When a loaded spraying drone lands, its tail legs try to spread. This part ties the two ground rails together near the tail.

Take the middle between the rails as datum. The rails' axes lie at ±244 mm. Each carries a saddle with a flat seat 8 mm below the rail's axis and an M4 thread at ±213 mm, 6 mm deep, for a screw from above. The saddles' bodies begin at ±224 mm. A solid plug, 11.8 mm in diameter and 18 mm long, is available to back up a hollow section at each screw.

A 2 g landing puts about 200 N of pull or push on the part. It is splashed with mud and spray. We make 120 aircraft a year.

A straight pull between two screws needs only a straight tube, so I saw it from 6061, 16 mm outside with 2 mm walls. On seats 8 mm below the rails' axes, that diameter brings its own axis level with theirs.

The 12 mm bore takes the plugs, so the screws can't crush the walls. An M4 x 22 screw passes 16 mm of bar and fills the 6 mm thread.

The tube is 444 mm long. It ends 2 mm short of each saddle's body and leaves 9 mm beyond the hole's centre. The holes are 4.5 mm, at ±213 mm. At 200 N the two walls at a screw see 200 / (2 x 2 x 4) = 13 MPa, and the 70 mm² left beside the holes about 3 MPa.

The part in build123d (millimetres):

```python
"""Cross bar."""

import math
from build123d import *

CLEAR = {3: 3.4, 4: 4.5, 5: 5.5, 6: 6.6}
POINT = 140  # drill point
DOWN = (0, 0, -1)
NORTH = (0, 1, 0)
BOTH = (-1, 1)
GEAR_WALL = 2
RAIL_Y = 244
TANG_BAR = 28
CROSS_D = 16
CROSS_L = 444


def outline(points, plane=Plane.XY):
    """A flat face through corners (x, y) or (x, y, radius)."""
    flat, ends = [Vector(p[0], p[1]) for p in points], []
    for k, p in enumerate(points):
        here = flat[k]
        if len(p) < 3 or not p[2]:
            ends.append((here, None, here))
            continue
        a, b = (flat[k - 1] - here).normalized(), (flat[(k + 1) % len(flat)] - here).normalized()
        half = math.acos(a.dot(b)) / 2
        ends.append((here + a * (p[2] / math.tan(half)), here + (a + b).normalized() * (p[2] / math.sin(half) - p[2]), here + b * (p[2] / math.tan(half))))
    edges = []
    for k, (start, middle, end) in enumerate(ends):
        if middle is not None:
            edges.append(Edge.make_three_point_arc(start, middle, end))
        if (ends[(k + 1) % len(ends)][0] - end).length > 1e-6:
            edges.append(Edge.make_line(end, ends[(k + 1) % len(ends)][0]))
    face = Face(Wire(edges))
    return plane * (face if face.normal_at().Z > 0 else -face)


def rod(d, start, along, length, mode=Mode.ADD):
    add(Solid.make_cylinder(d / 2, length, Plane(start, z_dir=along)), mode=mode)


def drilled(d, spots, along, depth, blind=False):
    tip = depth + blind * d / 2 / math.tan(math.radians(POINT / 2))
    hole = Solid.revolve(outline([(0, 0), (d / 2, 0), (d / 2, depth), (0, tip)], Plane.XZ), 360, Axis.Z) if blind else Solid.make_cylinder(d / 2, depth)
    add([Plane(spot, z_dir=along) * hole for spot in spots], mode=Mode.SUBTRACT)


CROSS_SCREW_Y = RAIL_Y - TANG_BAR - 3

with BuildPart() as bar:
    rod(CROSS_D, (0, -CROSS_L / 2, 0), NORTH, CROSS_L)
    rod(CROSS_D - 2 * GEAR_WALL, (0, -CROSS_L / 2, 0), NORTH, CROSS_L, Mode.SUBTRACT)
    drilled(CLEAR[4], [(0, y * CROSS_SCREW_Y, CROSS_D / 2) for y in BOTH], DOWN, CROSS_D)

result = bar.part
```
